Between the turning steel barrel of an axial piston pump and its fixed port block, this plate connects nine 17 mm pistons in turn to suction and to 250 bar, with peaks of 315 bar, at up to 2,600 rpm in mineral oil. Angles count clockwise, looking at the running face, from the pistons' inner dead centre: the barrel's ports are 7 mm wide on a 68 mm circle and cover 28° each, and the block has 7 mm kidneys behind the plate, centred on 90° for suction and 270° for pressure, each 140° long. From the block's face a 42 mm bearing cup and, at 0° on a radius of 43.5 mm, a 4 mm pin both stand 4 mm proud to locate the plate; 6,000 are needed a year.

Steel runs on this plate at π × 68 mm × 2,600 rpm = 9 m/s, so I make it of bronze CuAl10, turned from tube, milled and lapped. At 6 mm thick it keeps the cup and the pin 2 mm below the running face.

Suction gets one long slot. The outlet gets five short ones, because 250 bar tries to push the rim outward. Each web, 5.4 × 6 mm, takes about 11.7 × 6 mm × 25 MPa = 1.8 kN, or 54 MPa.

At both dead centres a port is fully closed. A groove that deepens from nothing then leads into the next slot, so the pressure changes gradually.

On the back only a ring from 57 to 79 mm touches the block. With half the pressure across its lands, the oil lifts on about 750 mm² over the 140°, against 4.5 × 227 = 1,020 mm² of pistons. A back left flat would give it about 1,320 mm² and lift the plate.

CAD program (FreeCAD, mm):

```python
"""Valve plate. The running face is z = 0; one long inlet slot, five outlets between webs, a damping groove before each side."""

from math import cos, radians, sin
import FreeCAD as App
import Part
from FreeCAD import Vector

PITCH_R = 34
JOINT_X = 156
PLATE_X = 150
LAND_ID, LAND_OD, RELIEF = 57, 79, 0.5  # the back's only contact with the block; oil there balances about 73 % of the pistons' thrust
PORT_W = 7
PLATE_D, PLATE_BORE, PLATE_T = 92, 42.1, JOINT_X - PLATE_X
INLET_START, INLET_ARC, OUTLET_START, OUTLET_ARC, OUTLET_STEP = 28, 128, 212, 8, 29  # both open late, behind a damping groove
DAMPER_R, DAMPER_DEPTH, DAMPER_START = 2, 1.8, 14
TIMING_R, NOTCH_W = 43.5, 4.2
PLATE_SLOTS = [(INLET_START, INLET_ARC)] + [(OUTLET_START + k * OUTLET_STEP, OUTLET_ARC) for k in range(5)]


def polar(r, angle):
    return r * cos(radians(angle)), r * sin(radians(angle))


def kidney(start, arc, width):
    """A round-ended slot on the pistons' circle."""
    end, middle = start + arc, start + arc / 2
    inner, outer = PITCH_R - width / 2, PITCH_R + width / 2
    start_tip = Vector(*polar(PITCH_R, start), 0) + Vector(*polar(width / 2, start - 90), 0)
    end_tip = Vector(*polar(PITCH_R, end), 0) + Vector(*polar(width / 2, end + 90), 0)
    a, b = Vector(*polar(outer, start), 0), Vector(*polar(outer, end), 0)
    c, d = Vector(*polar(inner, end), 0), Vector(*polar(inner, start), 0)
    arcs = [
        Part.Arc(a, Vector(*polar(outer, middle), 0), b),
        Part.Arc(b, end_tip, c),
        Part.Arc(c, Vector(*polar(inner, middle), 0), d),
        Part.Arc(d, start_tip, a),
    ]
    return Part.Face(Part.Wire([curve.toShape() for curve in arcs]))


def turned(*outline):
    """A solid of revolution about z, from (radius, z) corners."""
    points = [Vector(r, 0, z) for r, z in outline]
    profile = Part.Face(Part.makePolygon(points + points[:1]))
    return profile.revolve(Vector(0, 0, 0), Vector(0, 0, 1), 360)


PLATE_BACK = [(PLATE_D / 2, PLATE_T - RELIEF), (LAND_OD / 2 + RELIEF, PLATE_T - RELIEF), (LAND_OD / 2, PLATE_T),
              (LAND_ID / 2, PLATE_T), (LAND_ID / 2 - RELIEF, PLATE_T - RELIEF), (PLATE_BORE / 2, PLATE_T - RELIEF)]
DAMPERS = [(Vector(*polar(PITCH_R, dead + DAMPER_START), -DAMPER_R), Vector(*polar(PITCH_R, slot), DAMPER_DEPTH - DAMPER_R))
           for dead, slot in ((0, INLET_START), (180, OUTLET_START))]  # the axis of a groove that deepens from nothing to its slot

plate = turned((PLATE_BORE / 2, 0), (PLATE_D / 2, 0), *PLATE_BACK)
for slot in PLATE_SLOTS:
    plate = plate.cut(kidney(*slot, PORT_W).extrude(Vector(0, 0, PLATE_T)))

top, bottom = Vector(TIMING_R, NOTCH_W / 2, 0), Vector(TIMING_R, -NOTCH_W / 2, 0)
notch_end = Part.Arc(top, Vector(TIMING_R - NOTCH_W / 2, 0, 0), bottom).toShape()
notch_sides = Part.makePolygon([bottom, bottom + Vector(10, 0, 0), top + Vector(10, 0, 0), top])
notch = Part.Face(Part.Wire([notch_end] + notch_sides.Edges))
plate = plate.cut(notch.extrude(Vector(0, 0, PLATE_T)))

for tip, end in DAMPERS:
    plate = plate.cut(Part.makeCylinder(DAMPER_R, (end - tip).Length, tip, end - tip))

result = plate
Part.show(result)
```
